- Lower half of a gel-bead launcher's case; the lid meets it at z 0. Beads drip into it. 100,000 a year.
- Datum: bore axis at the tank's middle; x to tail, y right, z up, mm.
- Cylinder: 16.8 across, x 16.5 to 41.8; its head takes the piston's blow forward.
- Breech: 11.4 across, from x 3.2 forward; bead chute at x -3.5, rising 20 degrees to the right.
- Spring guide: 6.4 square, x 68 to 74.4, 9.3 N.
- Gears and pawl: 2 mm pins from z -19.5, at (49, 11.9), (49, -7.3), (43, -21.6), (27.7, 21.4). Gears over the first two and the pawl start at z -15; the third at z -11.6. A lobe under the first gear, 10 to 12 from its pin, reaches down to z -17.1 and draws the nozzle slide back.
- Pawl spring: 3 across, x 22 to 28.6, at y 16.5, z -13.4.
- Stalled motor: 40 N between sector and piston.
- Motor: axis y -21.6, face x 29.5, body forward, 20.1 wide, 15.1 high.
- Nozzle slide ("tappet" in the code): 2.5 thick, top face z -15.2, runs 9.6 along the floor, with a return spring. Its arm to the bead stirrer passes out through the right wall, and sweeps x 2.2 to 14.
- Turret: feet at (5, 1.5), (38, 16), (57, -3), z -26.2; floor z -28.4.
- Screws: 2.3 mm tapping; four hold the lid, three the feet, one the spring guide.

With the case split at the bore axis, the cylinder, breech and motor drop into half-round seats and all four pins stand upright. Nearly everything is laid in from above, and the mould pulls straight down. For that, the cylinder's seat at x 28 to 29.1 runs on down into the bay's sloping wall, trimmed to the skin like the seat at x 19. If it ended at z -4.5, it would overhang that wall by 1.1 mm and trap the mould's core. ABS with 1.1 mm walls does it, since the 40 N of a stall passes through short bosses and pins.

Each pin stands in a 2.02 mm blind bore; under the first two gears and the pawl the bosses end at z -15.1, 0.1 mm or more below the moving part. A 1.7 mm rib ahead of the cylinder's head takes the piston's blow together with its twin in the lid. The slide's track breaks it here from y -3.7 to 7, so the lid's rib carries most of the blow.

The floor at z -17.8 is the nozzle slide's track, with low guides beside it and a seat for its return spring. Floor corners are rounded to 0.6 mm, except in that track, where the slide needs them square. A 2.4 mm hole drains the drips. The spring guide's seat is open to the rear, so the main spring can go in after the lid is on.

The part in CadQuery (millimetres):

```python
"""Launcher tray."""

import math
import cadquery as cq

CASE_WALL = 1.1
DRAFT, BORE_DRAFT = 1, 0.6
CORNER, RIB_ROOT = 0.6, 0.4  # radii inside the mouldings: between walls, and at the roots of ribs and bosses
PILOT = 1.8
BOSS = 4.6
PIN_SEAT = 2.02
PIN_BOSS = 4.2
SHUT_DRAFT = 3.5  # of a notch's edges, where a mould's halves shut on each other
FINE = 0.5
MEDIUM = 0.6
COARSE = 0.8
MOTOR_L = 25
MOTOR_NOSE = (6.15, 1.6)
DECK = 50.5
FOOT_SEAT = DECK + 3.3
BARREL_Z = 80
FEED_X = -3.5
FEED_TILT = 20
CHUTE = (9, 8.6)
BREECH_D = 11.4
NOZZLE_D = 7.9
TAPPET_STROKE = 9.6
CYLINDER_X = 18
CYLINDER_L = 23.8
CYLINDER_D = 16.8
SPRING_SEAT_X, GUIDE_BLOCK, GUIDE_SCREW = 68, 6.4, [(71.5, 0)]
SECTOR_TEETH = 16
SECTOR_WHEEL_TEETH = 54
MIDDLE_TEETH = (52, 10)
CROWN_TEETH = (36, 10)
RACK_Y = 5.5
SECTOR = (49, RACK_Y + COARSE * SECTOR_TEETH / 2)
MIDDLE = (SECTOR[0], SECTOR[1] - MEDIUM * (SECTOR_WHEEL_TEETH + MIDDLE_TEETH[1]) / 2)
CROWN = (MIDDLE[0] - 6, MIDDLE[1] - math.sqrt((FINE * (MIDDLE_TEETH[0] + CROWN_TEETH[1]) / 2) ** 2 - 6**2))
PAWL, PAWL_SPRING_Y, PAWL_SPRING_X = (27.7, 21.4), 16.5, (22, 28.6)
LAUNCH_PIN_Z = -19.5
LAUNCH_MOTOR_X, LAUNCH_FLOOR, LAUNCH_CEILING = 29.5, -17.8, 8.6
WHEEL_LEVEL = -14.9
MIDDLE_LEVEL = -11.4
TAPPET_T, TAPPET_X, TAPPET_BAR, TAPPET_ROD, TAPPET_SPRING_X = 2.5, 1.9, (-3.2, -0.3), (4, -16), (6.5, 27)
TAPPET_WAY = (1.4, 64.7, -3.65, 7)
TAPPET_RELIEF = 0.3  # off the sector's boss, so that the nozzle seats in the breech before the tappet meets the tray
LAUNCH_SCREWS, LAUNCH_FEET = [(-6, -12.2), (17.3, 12.2), (36, 31), (57, -26.5)], [(5, 1.5), (38, 16), (57, -3)]


def polar(r, angle, at=(0, 0)):
    return (at[0] + r * math.cos(math.radians(angle)), at[1] + r * math.sin(math.radians(angle)))


def bearing(a, b):
    return math.degrees(math.atan2(b[1] - a[1], b[0] - a[0]))


def sense(points):
    return math.copysign(1, sum(a[0] * b[1] - a[1] * b[0] for a, b in zip(points, points[1:] + points[:1])))


def inset(points, by, opening=None):
    """An outline moved inward; its closing edge by `opening`, if that is given."""
    way, lines, corners = sense(points), [], []
    for k, (a, b) in enumerate(zip(points, points[1:] + points[:1])):
        nx, ny = polar(way, bearing(a, b) + 90)
        lines.append((nx, ny, nx * a[0] + ny * a[1] + (opening if opening is not None and k == len(points) - 1 else by)))
    for (a, b, c), (d, e, f) in zip(lines[-1:] + lines, lines):
        corners.append(((c * e - b * f) / (a * e - b * d), (a * f - c * d) / (a * e - b * d)))
    return corners


def polygon(points, plane="XY"):
    return cq.Workplane(plane).polyline(points[:: int(sense(points))]).close()


def rect(x0, x1, y0, y1):
    return polygon([(x0, y0), (x1, y0), (x1, y1), (x0, y1)])


def belt(circles, grow=0):
    """The outline that a belt takes round circles (x, y, r), given anticlockwise."""
    pairs = list(zip(circles, circles[1:] + circles[:1]))
    normals = [bearing(a, b) - math.degrees(math.acos((a[2] - b[2]) / math.dist(a[:2], b[:2]))) for a, b in pairs]
    outline = cq.Workplane("XY").moveTo(*polar(circles[0][2] + grow, normals[-1], circles[0]))
    for k, (circle, following) in enumerate(pairs):
        start, sweep = normals[k - 1], (normals[k] - normals[k - 1]) % 360
        outline = outline.threePointArc(*[polar(circle[2] + grow, start + sweep * f, circle) for f in (0.5, 1)])
        outline = outline.lineTo(*polar(following[2] + grow, normals[k], following))
    return outline.close()


def pad(outline, z0, z1, draft=DRAFT):
    """An outline drawn at z0 and extruded to z1, narrowing by its draft."""
    solid = outline.extrude(abs(z1 - z0), taper=draft)
    return (solid if z1 > z0 else solid.mirror("XY")).translate((0, 0, z0))


def post(spots, d, z0, z1, draft=BORE_DRAFT):
    """Round bosses or holes, d across at z0, narrowing toward z1."""
    height = abs(z1 - z0)
    if draft:
        solid = cq.Solid.makeCone(d / 2, d / 2 - height * math.tan(math.radians(draft)), height)
    else:
        solid = cq.Solid.makeCylinder(d / 2, height)
    solid = solid.moved(cq.Location((0, 0, z0), (0 if z1 > z0 else 180, 0, 0)))
    return cq.Workplane("XY").pushPoints(spots).eachpoint(lambda spot: solid.moved(spot))


def pilot(spots, z0, z1, d=PILOT):
    """Cored holes in which tapping screws form their threads."""
    return post(spots, d + 0.04, z0, z1).add(post(spots, d + 0.6, z0, z0 + math.copysign(0.35, z1 - z0), 45))


def deep_hole(spots, d, z0, z1, lead):
    """Cored holes that are d across at z1, and open by their draft toward z0, with a lead-in there."""
    mouth = d + 2 * lead + 2 * abs(z1 - z0) * math.tan(math.radians(BORE_DRAFT))
    return post(spots, d, z1, z0, -BORE_DRAFT).add(post(spots, mouth, z0, z0 + math.copysign(lead + 0.1, z1 - z0), 45))


def lies(edge, spans):
    """Whether an edge lies within spans of x, y and z; one value stands for the plane there."""
    box = edge.BoundingBox()
    ends = dict(x=(box.xmin, box.xmax), y=(box.ymin, box.ymax), z=(box.zmin, box.zmax))
    limits = {axis: sorted(span) if isinstance(span, tuple) else (span - 0.02, span + 0.02) for axis, span in spans.items()}
    return all(low <= ends[axis][0] and ends[axis][1] <= high for axis, (low, high) in limits.items())


def round_corners(body, r, *places, but=None):
    """Rounds the inside corners of 60 degrees or more that lie in these places, each given by its spans."""
    whole = body.val()

    def inside_corner(edge):
        if not any(lies(edge, place) for place in places) or (but and lies(edge, but)):
            return False
        middle = edge.positionAt(0.5)
        normals = [face.normalAt(middle) for face in edge.ancestors(whole, "Face").Faces()]
        if len(normals) != 2 or normals[0].dot(normals[1]) >= 0.5:
            return False
        # off one face and behind the other, there is material only at an inside corner
        return whole.isInside(middle + (normals[0] - normals[1]) * 0.01)

    return body.edges().filter(inside_corner).fillet(r)


def rod(d, a, b):
    """A round bar along x, from point a to point b."""
    return cq.Workplane("YZ", origin=a).circle(d / 2).extrude(b[0] - a[0])


def facets(side, front, wall=0):
    """A faceted block from its side view and front view. It stands on the edge that closes each view; with a wall, its room, open there."""
    opening = -1 if wall else 0
    block = polygon(inset(side, wall, opening), "XZ").extrude(60, both=True)
    return block.intersect(polygon(inset(front, wall, opening), "YZ").extrude(120, both=True))


def across(half):
    """A front view from its right half, which is given from the middle outward."""
    return [*[(-y, z) for y, z in reversed(half)], *half]


def rib(x0, x1, y0, y1, free, root):
    """A rib of that size at its free edge, which thickens toward its root."""
    grow = abs(root - free) * math.tan(math.radians(BORE_DRAFT))
    return pad(rect(x0 - grow, x1 + grow, y0 - grow, y1 + grow), root, free, BORE_DRAFT)


GEAR_WELL = [(*MIDDLE, 14.2), (*SECTOR, 17.6), (PAWL[0] - 3.4, PAWL[1] + 1, 3), (PAWL[0] - 3.4, 9, 3)]
MOTOR_BAY = (LAUNCH_MOTOR_X - MOTOR_L - 0.1, LAUNCH_MOTOR_X + 10.5)


def launcher_body(wall):
    """The skin (wall 0) or the room of the launcher's tray, open at z = 0."""
    grow = CASE_WALL - wall
    x0, x1, y0, y1 = TAPPET_WAY

    def block(x0, x1, y, half):
        side = [(x0 - 0.1, 0), (x0 + 0.1, -12), (x1 - 0.1, -12), (x1 + 0.1, 0)]
        return facets(side, [(y + a, -b) for a, b in across(half)], wall)

    return (
        pad(belt(GEAR_WELL, grow), 0, LAUNCH_FLOOR - grow)
        .union(pad(rect(x0 - grow, x1 + grow, y0 - grow, y1 + grow), 0, LAUNCH_FLOOR - grow))
        .union(block(-12.7, SPRING_SEAT_X + CASE_WALL, 0, [(4.6, LAUNCH_CEILING + CASE_WALL), (9.7, 4.6), (9.8, 0)]))
        .union(post([CROWN], 2 * (11.2 + grow), 0, MIDDLE_LEVEL - 0.6 - grow, DRAFT))
        .union(block(MOTOR_BAY[0] - CASE_WALL, MOTOR_BAY[1] + 0.1, CROWN[1], [(7.5, 8.75), (11.2, 3.9), (11.3, 0)]))
    )


def launcher_openings():
    """Notches in the walls: for the breech and its chute, the spring guide, the motor's tail and the stirrer's arm."""
    y, half, rise = CROWN[1], CHUTE[0] / 2 + CASE_WALL, (CHUTE[1] / 2 + CASE_WALL + 0.1) / math.cos(math.radians(FEED_TILT))
    flank = lambda y: (y, y * math.tan(math.radians(FEED_TILT)) - rise)
    lean = lambda height: abs(height) * math.tan(math.radians(SHUT_DRAFT))
    floor, front, rear, inner = LAUNCH_FLOOR, TAPPET_X - 0.25, TAPPET_X + TAPPET_T + TAPPET_STROKE + 0.25, TAPPET_WAY[3] - 0.5
    chute = facets(
        [(FEED_X - half - lean(10), 0), (FEED_X - half, -10), (FEED_X + half, -10), (FEED_X + half + lean(10), 0)],
        [(3, 0), flank(3), flank(10.5), (10.5, 0)],
    )
    arm = facets(
        [(front - lean(floor), 0), (front, floor), (rear, floor), (rear + lean(floor), 0)],
        [(inner, 0), (inner + 0.15, floor), (10.5, floor), (10.5, 0)],
    )
    return (
        pad(rect(MOTOR_BAY[0] - 2.5, MOTOR_BAY[0] + 0.7, y - 6.7, y + 6.7), 0, -7.3, SHUT_DRAFT)
        .union(pad(rect(SPRING_SEAT_X - 1, SPRING_SEAT_X + GUIDE_BLOCK + 1, -GUIDE_BLOCK / 2 - 0.15, GUIDE_BLOCK / 2 + 0.15), 0, -GUIDE_BLOCK / 2 - 0.05))
        .union(chute)
        .union(arm)
        .union(rod(BREECH_D + 0.1, (-14, 0, 0), (-10, 0, 0)))
    )


def launcher_seats():
    """Seats in the ribs for the nozzle, the cylinder and the motor."""
    return (
        rod(NOZZLE_D + 0.6, (CYLINDER_X - 5, 0, 0), (CYLINDER_X, 0, 0))
        .union(rod(CYLINDER_D + 0.1, (CYLINDER_X - 1.55, 0, 0), (CYLINDER_X + CYLINDER_L + 0.1, 0, 0)))
        .union(rod(MOTOR_NOSE[0] + 0.1, (LAUNCH_MOTOR_X - 1, CROWN[1], 0), (LAUNCH_MOTOR_X + 2, CROWN[1], 0)))
    )


def launcher_half():
    root, half = -9.2, GUIDE_BLOCK / 2 + 1.3
    body = launcher_body(0)
    for spot, inward in zip(LAUNCH_SCREWS, (90, -90, -65, 155)):
        body = body.union(pad(belt([(*ear, BOSS / 2 + 0.3) for ear in (spot, polar(3.5, inward, spot))]), 0, -7, BORE_DRAFT))
    body = body.union(pad(rect(SPRING_SEAT_X, SPRING_SEAT_X + GUIDE_BLOCK, -half, half), 0, -half))  # the main spring and its guide go in through this, once the case is shut
    body = body.cut(launcher_body(CASE_WALL))
    body = round_corners(body, CORNER, dict(x=(-12, -11)), dict(x=(SPRING_SEAT_X - 0.1, SPRING_SEAT_X + 0.2), y=(-9, 9)))  # the air unit's bay, at both ends
    body = round_corners(body, CORNER, dict(z=LAUNCH_FLOOR), but=dict(y=TAPPET_WAY[2:]))  # the tappet slides in those corners
    body = round_corners(body, CORNER, dict(z=MIDDLE_LEVEL - 0.6))
    ribs = (
        rib(CYLINDER_X - 3.4, CYLINDER_X - 1.7, -9, 9, 0, root)  # takes the piston's blow
        .union(rib(CYLINDER_X + 1, CYLINDER_X + 2.1, -9, 9, 0, root))
        .union(rib(LAUNCH_MOTOR_X + 0.15, LAUNCH_MOTOR_X + 1.25, CROWN[1] - 11, CROWN[1] + 11, 0, root))
        .union(rib(CYLINDER_X + 10, CYLINDER_X + 11.1, -9, -4.2, 0, root))  # runs down into the sloping wall, so that the mould's core comes free
    )
    within = launcher_body(CASE_WALL / 2).cut(pad(rect(*TAPPET_WAY), 0, LAUNCH_FLOOR))
    body = body.union(ribs.intersect(within))
    body = round_corners(body, RIB_ROOT, dict(x=(CYLINDER_X - 3.6, CYLINDER_X + 2.3), y=(-9, 9), z=(0, -9)))
    return round_corners(body, RIB_ROOT, dict(x=(LAUNCH_MOTOR_X + 1, LAUNCH_MOTOR_X + 1.5), y=(CROWN[1] - 11, CROWN[1] + 11), z=(0, -8)))


floor, rod_y, foot = LAUNCH_FLOOR, TAPPET_ROD[0], FOOT_SEAT - BARREL_Z
tray = (
    launcher_half()
    .union(pad(rect(30, 37, TAPPET_BAR[1] + 0.1, TAPPET_BAR[1] + 1.2), floor - 0.2, floor + TAPPET_T, 0))  # the tappet's guides
    .union(pad(rect(30, 62, TAPPET_BAR[0] - 1.2, TAPPET_BAR[0] - 0.1), floor - 0.2, floor + TAPPET_T, 0))
)
for y0, y1 in ((TAPPET_BAR[1] + 0.1, rod_y - 0.9), (rod_y + 0.9, 7.5)):  # seat of the tappet's spring
    tray = tray.union(pad(rect(TAPPET_SPRING_X[1], TAPPET_SPRING_X[1] + 1.3, y0, y1), floor - 0.2, floor + 3, 0))
flat = SECTOR[0] + (PIN_BOSS + 0.1) / 2 - TAPPET_RELIEF
tray = (
    tray.union(rib(PAWL_SPRING_X[0] - 1.2, PAWL_SPRING_X[0] - 0.04, PAWL_SPRING_Y - 2, PAWL_SPRING_Y + 2, WHEEL_LEVEL + 3.4, floor - 0.2))
    .union(pad(rect(PAWL_SPRING_X[0] - 0.5, PAWL_SPRING_X[0] + 3, PAWL_SPRING_Y - 0.6, PAWL_SPRING_Y + 0.6), floor - 0.2, WHEEL_LEVEL, 0))
    .union(post([SECTOR, MIDDLE, PAWL], PIN_BOSS + 0.1, floor - 0.2, WHEEL_LEVEL - 0.2))
    .cut(pad(rect(flat, flat + 1, SECTOR[1] - 2, SECTOR[1] + 2), WHEEL_LEVEL - 0.2, floor))  # clears the tappet's paddle
    .union(post([SECTOR, MIDDLE, PAWL], PIN_BOSS + 0.1, floor - 0.2, LAUNCH_PIN_Z - CASE_WALL))
    .union(post([CROWN], PIN_BOSS + 0.2, MIDDLE_LEVEL - 0.35, LAUNCH_PIN_Z - CASE_WALL))
    .union(post(LAUNCH_FEET, BOSS + 0.2, floor - 0.5, foot))
    .union(post(GUIDE_SCREW, BOSS + 0.4, -GUIDE_BLOCK / 2 - 0.5, -9.2))
)
tray = round_corners(tray, RIB_ROOT, dict(x=(0, 61), y=(-12, 25), z=floor - CASE_WALL))
tray = (
    tray.cut(deep_hole([SECTOR, MIDDLE, PAWL], PIN_SEAT, WHEEL_LEVEL - 0.2, LAUNCH_PIN_Z - 0.05, 0.3))
    .cut(deep_hole([CROWN], PIN_SEAT, MIDDLE_LEVEL - 0.35, LAUNCH_PIN_Z - 0.05, 0.3))
    .cut(pilot(LAUNCH_FEET, foot, foot + 7.4))
    .cut(pilot(LAUNCH_SCREWS, 0, -6))
    .cut(post([(14, 4.6)], 2.4, floor + 0.1, floor - 2, 0))  # drain
    .cut(launcher_openings())
    .cut(launcher_seats())
    .cut(pilot(GUIDE_SCREW, -GUIDE_BLOCK / 2 - 0.05, -8.1))
)

result = tray
```
